A drone's 95 L spray tank is filled through a wide neck, which this part closes by hand, often in wet gloves. Heights are from the neck's lip. The neck is 158 mm across and carries a thread ridge 3 mm high, 4 mm wide at its foot and 2 mm at its crest, with 8 mm pitch, climbing two turns from 24 to 8 mm below the lip. Behind it a well of 212 mm diameter is cut into the tank, little more than a third of the way round; ahead and at the sides the neck stands open. The well's floor, 50 mm down, runs on round the neck as a shoulder. On the lip lies a soft ring seal, 142 to 160 mm across and 3 mm thick, to be squeezed to 2 mm; inside it a strainer's rim stands 1.2 mm high. Pumps draw 24 L/min, so air must enter, but no liquid may splash out: a rubber umbrella valve with a 3 mm stem and a 22 mm dish is available. Sixty a year, exposed to pesticide and sun.

A mould for an internal thread needs an unscrewing core, which 60 caps a year don't repay. The cap is printed from PA12 powder, thread and grips included.

Its bore is 165 mm, 0.5 mm a side clear of the neck's ridge, because a large plastic neck is never quite round. A matching ridge, 3 mm high, runs two turns inside. The wall is 5.5 mm and the top 4 mm.

Twenty-four ribs bring the outside to 186 mm. That leaves 13 mm to the well's wall, too little for a gloved finger, so the cap is gripped from the front and the sides, where the neck stands open. The skirt ends 42 mm below the lip, 8 mm above the well's floor, so it never lands before the seal is squeezed.

In the middle a 3 mm hole takes the valve's stem, with six 3 mm air holes round it on a 7 mm radius, all covered by the dish, which lies inside, against the top's underside. At 24 L/min the air passes them at 400 / 0.424 = 943 cm/s, which costs very little pressure.

The part in FreeCAD (millimetres):

```python
"""Filler cap. The origin is in the middle of its top."""

import FreeCAD as App
import Part
from FreeCAD import Vector

GASKET_T = 2
CAP_D = 186
CAP_H = 48
CAP_WALL = 4
CAP_RIBS = 24
NECK_D = 158
NECK_PITCH = 8
RIDGE_H = 3
RIDGE_FOOT = 4
RIDGE_CREST = 2
RIDGE_TURNS = 2
RIDGE_DROP = 24
RIDGE_PLAY = 0.5
VALVE_STEM = 3
VALVE_HOLE = 3
VALVE_HOLE_R = 7

ORIGIN = Vector(0, 0, 0)
UP = Vector(0, 0, 1)


def half_section(points):
    """For a turned piece: (radius, height) round one half of its section."""
    corners = [Vector(x, 0, z) for x, z in points]
    return Part.Face(Part.makePolygon(corners + corners[:1]))


NECK_TOP = -CAP_WALL - GASKET_T


def ridge(r, way, z):
    """The filler's thread on a wall of that radius, outward (1) or inward (-1); it climbs from z."""
    slant = (RIDGE_FOOT - RIDGE_CREST) / 2 / RIDGE_H
    section = [(r - way, z - RIDGE_FOOT / 2 - slant), (r + way * RIDGE_H, z - RIDGE_CREST / 2), (r + way * RIDGE_H, z + RIDGE_CREST / 2),
               (r - way, z + RIDGE_FOOT / 2 + slant)]
    helix = Part.makeHelix(NECK_PITCH, NECK_PITCH / 4, r)
    helix.translate(Vector(0, 0, z))
    quarter = Part.Wire(helix.Edges).makePipeShell([half_section(section).OuterWire], True, True)
    return [quarter.rotated(ORIGIN, UP, 90 * k).translated(Vector(0, 0, k * NECK_PITCH / 4)) for k in range(4 * RIDGE_TURNS)]


rim, bore = CAP_D / 2 - 5, NECK_D / 2 + RIDGE_H + RIDGE_PLAY
cap = half_section([(0, 0), (rim - 5, 0), (rim, -5), (rim, -CAP_H), (bore + 1, -CAP_H), (bore, 1 - CAP_H), (bore, -CAP_WALL - 2),
                    (bore - 2, -CAP_WALL), (0, -CAP_WALL)]).revolve(ORIGIN, UP, 360)

rib = half_section([(0, -7), (7, -16), (7, -CAP_H), (0, -CAP_H)]).extrude(Vector(0, 11, 0))
rib.translate(Vector(rim - 2, -5.5, 0))
cap = cap.fuse([rib.rotated(ORIGIN, UP, 360 / CAP_RIBS * k) for k in range(CAP_RIBS)]).removeSplitter()

cap = cap.fuse(ridge(bore, -1, NECK_TOP - RIDGE_DROP - (RIDGE_FOOT + RIDGE_CREST) / 2))

holes = [Part.makeCylinder(VALVE_STEM / 2, CAP_WALL + 2, Vector(0, 0, -CAP_WALL - 1))]
valve_hole = Part.makeCylinder(VALVE_HOLE / 2, CAP_WALL + 2, Vector(VALVE_HOLE_R, 0, -CAP_WALL - 1))
holes += [valve_hole.rotated(ORIGIN, UP, 60 * k) for k in range(6)]
cap = cap.cut(holes)

result = cap
Part.show(result)
```
